Please design the sleeve that clamps a silicone hose onto its connector on our fermenter. The hose has a 4 mm bore and is 6 mm outside.

Take the connector's flat shoulder as datum. The shoulder is 9 mm across, on a body of 10 mm. Above it come a 6.6 mm relief to 2 mm and an M8 x 1 external thread from 2 to 8 mm. A cone follows, 5.2 mm in diameter at 8 mm and 3.8 mm at its tip, at 17 mm. The hose is pushed down to about 9 mm. On one spare line, a closed silicone cap of the same diameters replaces it.

The sleeve is threaded onto the hose first and then tightened with the fingers. It must give the same squeeze every time, and the hose must not kink where it leaves the cone. The line carries up to 1 bar gauge and is steamed at 121 °C fully assembled. Quantity: 800 a year.

The squeeze should not depend on how hard someone turns the sleeve, so its end face stops on the connector's shoulder and the bore alone sets the gap.

That bore is 6.2 mm, so it slides over the 6 mm hose. It begins 10.7 mm above the shoulder, where the cone measures 4.8 mm. The gap there is 0.7 mm, and the hose wall, thinned by stretching, is about 0.9 mm: roughly a fifth of squeeze. Below this edge the bore opens to 7 mm, which gives the hose's stretched end room above the thread.

At 24 mm long, the sleeve reaches 7 mm past the cone's tip. The close bore keeps the hose straight there, so it cannot fold over the tip.

The outside is 11 mm, which leaves 1.5 mm of wall round the M8 x 1 thread. PEEK stays stiff in steam at 121 °C, so the clamp keeps its shape. The sleeve is turned from bar, with thread and bores cut from one end.

The model, in build123d:

```python
"""Connector sleeve."""

from build123d import *

def outline(points, plane=Plane.XY):
    """A sketch through (u, v) points; a third number rounds that corner."""
    with BuildSketch(plane, mode=Mode.PRIVATE) as sketch:
        Polygon(*[p[:2] for p in points], align=None)
        for u, v, radius in (p for p in points if len(p) == 3):
            fillet(sketch.vertices().sort_by_distance((u, v))[0], radius)
    return sketch.sketch


def turn(*points, at=Location(), mode=Mode.ADD):
    revolve(at * outline(points, Plane.XZ), Axis(at), mode=mode)


SLEEVE = [(3.1, 10.7), (3.5, 10.5), (3.5, 9), (4, 9), (4, 0), (5, 0), (5.5, 0.5), (5.5, 23.5), (5, 24)]

with BuildPart() as sleeve:
    turn(*SLEEVE, (3.1, 24))

result = sleeve.part
```
